This closes the rod end of a hydraulic cylinder on a robot arm and connects its accumulators. We need 1,000 a year.

Datum is the head's rear face, on the cylinder's axis.
- The tube, 80 outside and 70 bore, enters by 8 mm, with an O-ring in a groove round its end. Four M12 tie rods run along it on a 70 mm square and pull the head onto it.
- A 40 mm rod passes out at the front through a bronze guide. The guide is 60 mm outside and 36 long, with a collar 66 × 6 on its inner end. It carries its own O-ring and rod seal.
- Two accumulators, 94 mm in diameter with M24 × 1.5 studs 12 mm long and captive seal rings, must lie back along the tube, above it.
- A gauge (M12 × 1.5) and a filling valve (M16 × 1.5) need to be within reach. Both have taper threads, which seal by themselves.

Oil stands on the rod side at 85 to 126 bar, with peaks of 148. The cylinder swings with the arm, so keep it compact.

The head is a block 70 mm thick: 100 mm wide round the cylinder, and 152 at the top for two accumulators side by side. Their ports are 100 mm apart, which leaves 6 mm between them, and 100 mm above the axis, clear of tube and tie rods.

Behind the tube's socket lies a 67 mm oil chamber, and then the guide's 60 mm bore. The guide's collar sits against the step between them, so pressure pushes it home. The wall beside the chamber is about 16 mm, which is thick for its radius, so at 148 bar its inner face sees 14.8 × (49.5² + 33.5²) / (49.5² − 33.5²) = 40 MPa. Beside the socket it is only 10 mm. The tie rods' holes leave still less, 9.75 mm beside the chamber and 3.25 mm beside the socket, but even a ring of 3.25 mm alone round the socket would see 14.8 × (43.25² + 40²) / (43.25² − 40²) = 190 MPa. Ductile iron bears over 200 before it yields. Oil can reach the whole 80 mm socket, so it pushes the head off with up to 56 kN, or 14 kN for each tie rod.

Two 10 mm drillings do all the piping. One runs down from the top into the chamber, the other crosses both ports. Their mouths take the filling valve and the gauge, so no plugs are needed.

Ductile iron is tight and cuts well. A sand casting gives the stepped outline, and the rest is milled and bored.

CAD program (build123d, mm):

```python
"""Balancer head. The origin is the datum; z runs forward along the cylinder and y upward, so UP here points to the front and LEFT to the top."""

import math
from collections import namedtuple
from build123d import *

FORE = (1, 0, 0)
AFT = (-1, 0, 0)
LEFT = (0, 1, 0)
UP = (0, 0, 1)
DOWN = (0, 0, -1)
STOCK = 3
LEAD_IN = 0.8
PITCH = {3: 0.5, 4: 0.7, 5: 0.8, 6: 1, 8: 1.25, 10: 1.5, 12: 1.75, 16: 2, 20: 2.5, 24: 3}
Holes = namedtuple("Holes", "name face spots d depth kind over pitch", defaults=("drill", 0, None))
Seat = namedtuple("Seat", "name face d height cored fit", defaults=(0, False))
Pad = namedtuple("Pad", "name face length width height cored", defaults=(False,))
PAD_CORNER = 25
Side = namedtuple("Side", "name face length height d")


def facing(origin, normal):
    """The plane at origin that looks along normal."""
    n = Vector(normal).normalized()
    x = Vector(LEFT if abs(n.X) > 0.9 else FORE)
    return Plane(origin, x_dir=x - n * x.dot(n), z_dir=n)


def shifted(plane, x=0, y=0, z=0, turn=0):
    return Plane(plane.location * Pos(x, y, z) * Rot(0, 0, turn))


def grid(xs, ys):
    return tuple((x, y) for x in xs for y in ys)


def outline(points, plane=Plane.XY):
    """A polygon; a third number rounds that corner."""
    with BuildSketch(plane) as sketch:
        with BuildLine():
            Polyline(*[p[:2] for p in points], close=True)
        make_face()
        for x, y, radius in (p for p in points if len(p) == 3):
            fillet(sketch.vertices().sort_by_distance((x, y, 0))[0], radius)
    return sketch.sketch


def oblong(length, width, corner, plane=Plane.XY):
    with BuildSketch(plane) as sketch:
        RectangleRounded(length, width, corner)
    return sketch.sketch


def stadium(length, width, plane):
    """length: between the centres of its ends."""
    with BuildSketch(plane) as sketch:
        SlotCenterToCenter(length, width)
    return sketch.sketch


def turned(profile, plane=Plane.XY, mode=Mode.ADD):
    """Revolves a profile of (r, z) about the plane's normal."""
    half = Plane(plane.origin, x_dir=plane.x_dir, z_dir=-plane.y_dir)
    return revolve(outline(profile, half), Axis(plane.origin, plane.z_dir), mode=mode)


def raised(sketch, way, height, draft=0, mode=Mode.ADD):
    """Extrudes a sketch along way; with draft it narrows as it rises."""
    face = sketch.face()
    return extrude(face if face.normal_at().dot(Vector(way)) > 0 else -face, height, taper=draft, mode=mode)


def hole_profile(holes):
    r, top, depth = holes.d / 2, holes.over, holes.depth
    point = math.tan(math.radians(20 if holes.d < 30 else 31))  # carbide drills have a point of 140 degrees, the large twist drills one of 118
    if holes.kind == "flat":
        return [(0, top), (r, top), (r, -depth), (0, -depth)]
    if holes.kind == "drill" or holes.kind == "jig ream" and holes.d < 30:
        return [(0, top), (r, top), (r, -depth), (0, -depth - r * point)]
    core, deep = pilot_hole(holes)
    if holes.kind == "jig ream":
        return [(0, top), (r, top), (r, -depth), (core / 2, -depth), (0, -depth - core / 2 * point)]
    return [(0, top), (r, top), (r, -depth), (core / 2, -depth), (core / 2, -deep), (0, -deep - core / 2 * point)]


def pilot_hole(holes):
    """Size and depth of the drill that goes before a tap or reamer."""
    if holes.kind in ("ream", "jig ream"):
        return round(holes.d - (0.2 if holes.d <= 13 else 0.5), 1), holes.depth + 1
    pitch = holes.pitch or PITCH[holes.d]
    return round(holes.d - pitch + 0.01, 1), holes.depth + 2 * pitch


def machine(*features):
    """Cuts holes, seats, sides and pads out of the part that is being built."""
    for f in features:
        if isinstance(f, Holes):
            tool = turned(hole_profile(f), mode=Mode.PRIVATE)
            with Locations(f.face), Locations(*f.spots):
                add(tool, mode=Mode.SUBTRACT)
        elif isinstance(f, Seat):
            r = f.d / 2
            mouth = [(r, f.height - LEAD_IN), (r + LEAD_IN, f.height)] if f.fit else [(r, f.height)]
            turned([(0, 0), (r, 0), *mouth, (0, f.height)], f.face, Mode.SUBTRACT)
        elif isinstance(f, Side):
            raised(stadium(f.length, f.d, Plane(f.face.offset(f.d / 2).origin, x_dir=f.face.x_dir, z_dir=f.face.y_dir)), f.face.y_dir, f.height, mode=Mode.SUBTRACT)
        else:
            raised(oblong(f.length, f.width, PAD_CORNER, f.face), f.face.z_dir, f.height, mode=Mode.SUBTRACT)


def cast_part(skin, rooms, *features):
    with BuildPart() as part:
        add(skin)
        for room in rooms:
            add(room, mode=Mode.SUBTRACT)
        machine(*features)
    return part.part


CYLINDER_OD = 80
TIE_SQUARE = 35
TUBE_SOCKET = 8
HEAD_T = 70
TIE_SPOTS = grid([-TIE_SQUARE, TIE_SQUARE], [-TIE_SQUARE, TIE_SQUARE])
ACCUMULATOR_SPOTS = grid([-50, 50], [100])
HEAD_OUTLINE = [(-50, -50, 14), (50, -50, 14), (50, 50, 20), (76, 74, 14), (76, 128, 14), (-76, 128, 14), (-76, 74, 14), (-50, 50, 20)]
GLAND_D, GLAND_SHOULDER, GALLERY_Z = 60, 34, 18
HEAD_REAR = facing((0, 0, 0), DOWN)
HEAD_FACES = [Pad("Face", shifted(facing((0, 39, z), way), turn=90), 295, 170, STOCK) for z, way in ((0, DOWN), (HEAD_T, UP))]
HEAD_CUTS = [Seat("Tube socket", HEAD_REAR.offset(-TUBE_SOCKET), CYLINDER_OD, TUBE_SOCKET, 0, True), Seat("Oil chamber", HEAD_REAR.offset(-GLAND_SHOULDER), 67, GLAND_SHOULDER - TUBE_SOCKET),
             Seat("Gland bore", HEAD_REAR.offset(-HEAD_T - 0.5), GLAND_D, HEAD_T + 0.5 - GLAND_SHOULDER, 0, True), Holes("Tie rods", HEAD_REAR, TIE_SPOTS, 12.5, HEAD_T + 1),
             Holes("Accumulator ports", HEAD_REAR, [(x, -y) for x, y in ACCUMULATOR_SPOTS], 24, 25, "tap", 0, 1.5)]
HEAD_GALLERIES = [Holes("Riser", facing((0, 128, GALLERY_Z), LEFT), [(0, 0)], 10, 100), Holes("Cross gallery", facing((-76, 100, GALLERY_Z), AFT), [(0, 0)], 10, 122),
                  Holes("Filling port", facing((0, 128, GALLERY_Z), LEFT), [(0, 0)], 16, 13, "tap", 0, 1.5), Holes("Gauge port", facing((-76, 100, GALLERY_Z), AFT), [(0, 0)], 12, 11, "tap", 0, 1.5)]


def balancer_head_casting():
    return raised(outline(HEAD_OUTLINE, Plane.XY.offset(-STOCK)), UP, HEAD_T + 2 * STOCK, 1)


result = cast_part(balancer_head_casting(), [], *HEAD_FACES, *HEAD_CUTS, *HEAD_GALLERIES)
```
